- An outdoor cabinet has two doors set flush in a recess. This rail closes the front above them.
- Datum: cabinet front and top of the recess.
- Sides: two corner posts, 1,590 mm apart, with flat faces 30 mm deep.
- Behind: the front frame, a flat plate 30 mm back.
- Above: the top frame, a flat plate that starts at the cabinet front, 25 mm up.
- Below: the doors' upper edges, 4 mm under the datum, must stay free.
- Load: light. The roof's weight goes into the front frame; the rail is to stiffen that frame's upper edge.
- Rain runs over it; the cabinet is to reach IP55. -40 to +55 °C.
- 200 a year.

The gap over the doors is a long slot with metal on four sides, so the rail only has to add the front and the underside. It is a shallow pan of 1.5 mm galvanised sheet, laser cut and folded, with a face of 1,590 x 25 mm.

The lower edge turns back by 30 mm to the front frame and forms the ceiling of the door recess. Both ends turn back by 30 mm as well, which gives flat faces to weld to the posts. The upper edge has no flange, because the top frame closes it.

Rail, front frame and top frame enclose a box 25 mm high and 30 mm deep across the whole width. The rail's lower flange stands square to the front frame and stiffens its upper edge. Nothing reaches below the recess line, so the doors keep their 4 mm. After welding, the body's seams and the small openings at the rail's two lower corners are sealed against rain; then the body is powder coated.

The part in CadQuery (millimetres):

```python
"""Head rail."""

import cadquery as cq

SKIN = 1.5
WALL_TOP = 2030
RECESS_X, RECESS_D, RECESS_Z = 795, 30, (285, 2005)

high = WALL_TOP - RECESS_Z[1]
r = SKIN
relief = r + 2 * SKIN
low = (True, False, False)

# Face with the two end walls, bent about z
span = high - SKIN - r
ends = (
    cq.Workplane("XY", origin=(0, 0, SKIN + r))
    .box(2 * RECESS_X, RECESS_D, span, centered=low)
    .edges("|Z and <Y")
    .fillet(r + SKIN)
    .cut(
        cq.Workplane("XY", origin=(0, SKIN, SKIN + r))
        .box(2 * (RECESS_X - SKIN), RECESS_D, span, centered=low)
        .edges("|Z and <Y")
        .fillet(r)
    )
)

# Face with the bottom wall, bent about x
length = 2 * (RECESS_X - SKIN - r)
bottom = (
    cq.Workplane("XY")
    .box(length, RECESS_D, high, centered=low)
    .edges("|X and <Y and <Z")
    .fillet(r + SKIN)
    .cut(
        cq.Workplane("XY", origin=(0, SKIN, SKIN))
        .box(length, RECESS_D, high, centered=low)
        .edges("|X and <Y and <Z")
        .fillet(r)
    )
)

# Ears that close the corners behind the relief
gap = SKIN + 0.2
end_ears = (
    cq.Workplane("XY", origin=(0, relief, gap))
    .pushPoints([(-RECESS_X + SKIN / 2, 0), (RECESS_X - SKIN / 2, 0)])
    .box(SKIN, RECESS_D - relief, high - gap, centered=low)
)
bottom_ear = cq.Workplane("XY", origin=(0, relief, 0)).box(
    2 * (RECESS_X - gap), RECESS_D - relief, SKIN, centered=low
)

rail = ends.union(end_ears).union(bottom.union(bottom_ear))

result = rail
```
